A robot's waist is a cast iron drum with a service opening, 140 x 62 mm with 8 mm corners, in a flat machined face. A flat steel cover of 164 x 82 mm with 12 mm corners shuts it, held by M4 screws at (±52, ±36), (0, ±36) and (±76, 0) from the opening's centre, and this part must keep coolant mist and oil out between the two, to IP54, and stand being opened for service. We need 300 a year, and there is no money for a press tool.

Oil and coolant point to nitrile rubber, and two flat faces need only a flat ring, so there is no groove to machine in the drum. It is cut from 1 mm sheet by laser, straight from the drawing, with no tool to pay for.

The outline follows the cover and the window follows the opening. That leaves a band 12 mm wide at the ends and 10 mm along the long sides. The eight holes are 4.5 mm, so the screws pass freely and also hold the ring in place while the cover goes on. In the 10 mm band 2.75 mm of rubber remains on each side of a hole. The screws are at most 52 mm apart, and are tightened until the sheet is about 0.8 mm thick, a squeeze of a fifth.

The part in CadQuery (millimetres):

```python
"""Waist hatch gasket."""

import math
import cadquery as cq

GASKET = 1
CLEARANCE = {3: 3.4, 4: 4.5, 5: 5.5, 6: 6.6, 8: 9, 10: 11, 14: 15.5, 16: 18}


def polar(r, angle):
    return (r * math.cos(math.radians(angle)), r * math.sin(math.radians(angle)))


def ring(count, pcd, start=0):
    return [polar(pcd / 2, start + 360 * k / count) for k in range(count)]


def corners(w, h):
    return [(w / 2, h / 2), (-w / 2, h / 2), (-w / 2, -h / 2), (w / 2, -h / 2)]


WAIST_HATCH = dict(window=(140, 62), window_r=8, cover=(164, 82), r=12,
                   screws=[*corners(104, 72), *ring(2, 72, 90), *ring(2, 152)])


def rounded(w, h, r, t):
    """A rectangular plate with round corners."""
    return cq.Workplane("XY").box(w, h, t, centered=(True, True, False)).edges("|Z").fillet(r)


def hatch_gasket(hatch, t):
    return (
        rounded(*hatch["cover"], hatch["r"], t)
        .cut(rounded(*hatch["window"], hatch["window_r"], t))
        .faces(">Z").workplane(origin=(0, 0, 0))
        .pushPoints(hatch["screws"])
        .hole(CLEARANCE[4])
    )


result = hatch_gasket(WAIST_HATCH, GASKET)
```
